- Covers two servo motors on the turning part of a robot, against knocks and coolant splash.
- Datum: the waist axis at floor level; x forward, y left, z up, in mm.
- Upright motor: centred on x 0, y 115; 130 square from z 400 to 595, then 88 square to z 627.
- Level motor: centred on x 150, z 525; 130 square to y 220, then 88 square to its end at y 252.
- The turret casting's outer wall ends at y 45. Its edge there passes (x, z) 243, 478; 243, 585; 200, 628, and the hood should continue it.
- M5 threads, square to the hood's sides; their axes cross its outline at y 57 and (x, z) 219, 435; 243, 536; 150, 629; −5, 649.
- Air must get in from below.
- Room: 360 from the waist axis.
- Inside air: 20 to 60 °C.
- 1,500 a year, all visible.

At 1,500 a year a mould pays for itself against a hood bent and welded from sheet, and ABS takes knocks and needs no paint. The hood is one cup that opens toward the casting, 212 mm deep, with a 3 mm wall and 1.5° of draft on its sides, so the mould parts along one line.

Its end face lies at y 258 and clears the level motor by 3 mm inside. The bottom is cut away below about z 360 to 370, which lets air in. The end is bevelled by 30 mm all round.

The four screw holes lie across the mould's pull, so they are drilled in a jig and the mould needs no slides. They are 7.5 mm wide on M5 screws, whose 12 mm captive washers cover them. Over the 310 mm between the farthest two, ABS grows 310 × 0.00008 × 40 = 1 mm, and the holes give 2.5 mm. The sprue stands in a shallow dimple, so its stub does not stand proud of the surface.

The part in CadQuery (millimetres):

```python
"""Turret hood."""

import math
import cadquery as cq

Y = cq.Vector(0, 1, 0)
Z = cq.Vector(0, 0, 1)
DRAFT = 1.5
HOOD_WALL, SPRUE_D, DIMPLE_D = 3, 4, 18
HOOD_HOLE = 7.5
BARREL_END = 45

TURRET_HOOD = [(-105, 290, 20), (134, 290, 20), (243, 476, 40), (243, 585, 30), (200, 628, 30), (82, 630, 24), (44, 649, 24), (-54, 649, 24), (-90, 612, 24)]
RIM, SHOULDER, END, BEVEL = BARREL_END + 1, 212, 258, 30
SPRUE = (70, 490)
TURRET_HOOD_HEM = [(20, 270), (280, 270), (280, 372), (20, 358)]  # (y, z): the hood is open below
TURRET_HOOD_BOLTS = [(1, 0.78), (2, 0.55), (4, 0.42)]  # (side of the outline, share of its length)
HOOD_STAY_BOLT = [(6, 0.5)]


def slope(degrees):
    return math.tan(math.radians(degrees))


def turns(corners):
    """For each corner (u, v, radius): its point, the ways in and out, its radius and its turn (left is positive)."""
    points = [cq.Vector(u, v, 0) for u, v, _ in corners]
    for k, corner in enumerate(corners):
        way_in = (points[k] - points[k - 1]).normalized()
        way_out = (points[(k + 1) % len(points)] - points[k]).normalized()
        yield points[k], way_in, way_out, corner[2], math.atan2(way_in.cross(way_out).z, way_in.dot(way_out))


def inset(corners, by, keep_radii=False):
    """An anticlockwise outline, moved inward."""
    moved = []
    for point, way_in, way_out, radius, turn in turns(corners):
        spot = point + Z.cross(way_in + way_out).normalized() * (by / math.cos(turn / 2))
        moved.append((spot.x, spot.y, radius if keep_radii else max(radius - by * math.copysign(1, turn), 1)))
    return moved


def outline(y, corners):
    """The wire of lines and corner radii (x, z) at y."""
    ends = []
    for point, way_in, way_out, radius, turn in turns(corners):
        reach = radius * math.tan(abs(turn) / 2)
        middle = point + (way_out - way_in).normalized() * (radius / math.cos(turn / 2) - radius)
        ends.append((point - way_in * reach, middle, point + way_out * reach))
    path = cq.Workplane("XZ", origin=(0, y, 0)).moveTo(ends[-1][2].x, ends[-1][2].y)
    for start, middle, end in ends:
        path = path.lineTo(start.x, start.y).threePointArc((middle.x, middle.y), (end.x, end.y))
    return path.close().val()


def body(wall=0):
    """The hood's outside, or its inside at a wall: drafted from rim to shoulder, then bevelled to its end."""
    shoulder, rim = SHOULDER - 0.35 * wall, RIM - bool(wall)
    at_rim, at_shoulder = [inset(TURRET_HOOD, wall + (y - RIM) * slope(DRAFT)) for y in (rim, shoulder)]
    at_end = inset(at_shoulder, BEVEL - 0.45 * wall, keep_radii=True)
    sections = [outline(rim, at_rim), outline(shoulder, at_shoulder), outline(END - wall, at_end)]
    return (
        cq.Workplane(obj=cq.Solid.makeLoft(sections, True))
        .edges()
        .filter(lambda e: abs(e.Center().y - shoulder) < 1e-2)
        .fillet(14 - wall)
        .faces(">Y")
        .edges()
        .fillet(10 - wall)
    )


def screw_hole(side, share):
    """A hole square to the wall, 11 from the rim."""
    a, b = [cq.Vector(c[0], RIM, c[1]) for c in (TURRET_HOOD[side], TURRET_HOOD[(side + 1) % len(TURRET_HOOD)])]
    outward = Y.cross(b - a).normalized()
    normal = (outward + Y * slope(DRAFT)).normalized()
    seat = a + (b - a) * share + (Y - outward * slope(DRAFT)) * 11
    return cq.Workplane(cq.Plane(seat, b - a, normal)).circle(HOOD_HOLE / 2).extrude(HOOD_WALL + 0.5, both=True)


# The sprue stands in a dimple
dimple = (
    cq.Workplane("XZ", origin=(SPRUE[0], END, SPRUE[1]))
    .circle(DIMPLE_D / 2)
    .circle(SPRUE_D / 2 + 0.5)
    .extrude(0.5)
)
hem = cq.Workplane("YZ").polyline(TURRET_HOOD_HEM).close().extrude(300, both=True)

hood = body().cut(dimple).cut(body(HOOD_WALL)).cut(hem)
for side, share in TURRET_HOOD_BOLTS + HOOD_STAY_BOLT:
    hood = hood.cut(screw_hole(side, share))

result = hood
```
